We need a distance piece for the belt guard under the lift motor of a tile-laying robot. The guard is a 1.5 mm sheet pan. Its inner face must hang 38.5 mm below the underside of the motor plate, and an M6 screw pulls it up at each of two points.

Both points lie on the line between the two pulley centres, which are 180 mm apart, at 60 and 125 mm from the first. The belt's runs pass on either side with 46 mm clear between them, and the pulley flanges are 55 mm in diameter. The belt setting shifts the first pulley by 3 mm either way.

Each screw is tightened to about 9 kN, and the sheet must not bow. The air is dusty but dry. We build 100 robots a year, so 200 pieces.

The piece has to turn a screw's pull into a fixed gap, so a plain tube in compression does the job. It is turned and drilled from 6061-T6 bar and anodised, which needs no tooling for 200 a year.

The length is the gap itself, 38.5 mm. The 6.6 mm bore clears the M6 screw. With 14 mm outside diameter, 16 mm stays free to each belt run, and more than that to both pulley flanges at either end of the belt setting.

Both outer edges have a 0.5 mm chamfer, so the end faces are 13 mm across and have 98.5 mm². At 9 kN they see about 91 MPa, well below the alloy's yield. Both ends are alike, so it can't be fitted the wrong way round.

The part in build123d (millimetres):

```python
"""Guard spacer, about its own axis. z counts from the floor: the guard's inner face is at 489.5, the motor plate's underside at 528."""

from build123d import *

SKIN = 1.5
CLEARANCE = {3: 3.4, 4: 4.5, 5: 5.5, 6: 6.6, 8: 9, 10: 11, 12: 13.5}
LEAD_IN = 0.5
LIFT_PLATE_Z, LIFT_BELT_Z = (528, 540), 494
ADD = Mode.ADD


def turned(corners, mode=ADD):
    """Revolves a half section of (diameter, z) about z; a corner's third number is its chamfer."""
    with BuildSketch(Plane.XZ) as section:
        Polygon(*[(corner[0] / 2, corner[1]) for corner in corners], align=None)
        for d, z, size in (corner for corner in corners if len(corner) == 3):
            chamfer(section.vertices().sort_by_distance((d / 2, z, 0))[0], size)
    revolve(section.sketch, Axis.Z, mode=mode)


BELT_GUARD_Z = LIFT_BELT_Z - 6

low, top = BELT_GUARD_Z + SKIN, LIFT_PLATE_Z[0]
with BuildPart() as spacer:
    turned([(CLEARANCE[6], low), (14, low, LEAD_IN), (14, top, LEAD_IN), (CLEARANCE[6], top)])

result = spacer.part
```
